- Keeps spilled soup and water out of the electronics under a removable floor hatch in a serving robot.
- Datum: the hatch's centre. The hatch is a flat aluminium plate, 300 × 270 mm, with 60 mm corner radii.
- It sits over a plastic ledge 20 mm wide that runs round inside the same outline. Solid bosses hold the hatch 2 mm above that ledge.
- The bosses pass through the sealing zone: four of 8.5 mm diameter at (±138, ±70) and four of 6.6 mm at (±50, ±125). Each has a screw in it.
- The seal stays with the hatch when a technician lifts it off, and must reseal afterwards.
- Water, grease and mild detergent; room temperature.
- 4,000 a year.

The bosses fix the gap at 2 mm, so the seal needs a material that closes it without lifting the hatch. Closed-cell foam, 3 mm thick, is squeezed by a third and doesn't soak up water. An adhesive back keeps it on the hatch.

It is one closed ring, 298 × 268 mm outside and 260 × 230 mm inside, so there is no butt joint to leak. The outside stays 1 mm within the hatch's edge, and the inside ends level with the ledge. That makes a band 19 mm wide.

All eight bosses pass through the band in holes 0.5 mm larger than themselves. The narrowest strip left, inside the 9 mm holes, is 3.5 mm wide. A steel-rule die cuts outline, window and holes in one stroke, so the holes stay true to each other in a soft sheet.

CAD program (CadQuery, mm):

```python
"""Hatch gasket. Closed-cell foam on the hatch's underside, which keeps spills from the electrics; every screw passes through it."""

import cadquery as cq

SIDES = (1, -1)
WELL_Y = 3
WELL_POSTS = [(s * 138, WELL_Y + t * 70) for t in SIDES for s in SIDES]
HATCH = (300, 270)
HATCH_CORNER = 60
HATCH_LEDGE = 20
HATCH_SCREWS = [(s * 50, WELL_Y + t * 125) for s in SIDES for t in SIDES]
GASKET_T = 3

WELL_COLLAR = 8.5
HATCH_BOSS = 6.6
GASKET_INSETS = (1, HATCH_LEDGE)

outline, opening = [
    cq.Workplane("XY")
    .rect(HATCH[0] - 2 * inset, HATCH[1] - 2 * inset)
    .extrude(GASKET_T)
    .edges("|Z")
    .fillet(HATCH_CORNER - inset)
    for inset in GASKET_INSETS
]
gasket = outline.cut(opening)

for places, d in ((WELL_POSTS, WELL_COLLAR), (HATCH_SCREWS, HATCH_BOSS)):
    gasket = (
        gasket.faces(">Z")
        .workplane(origin=(0, 0, 0))
        .pushPoints([(x, y - WELL_Y) for x, y in places])
        .hole(d + 0.5)
    )

result = gasket
```
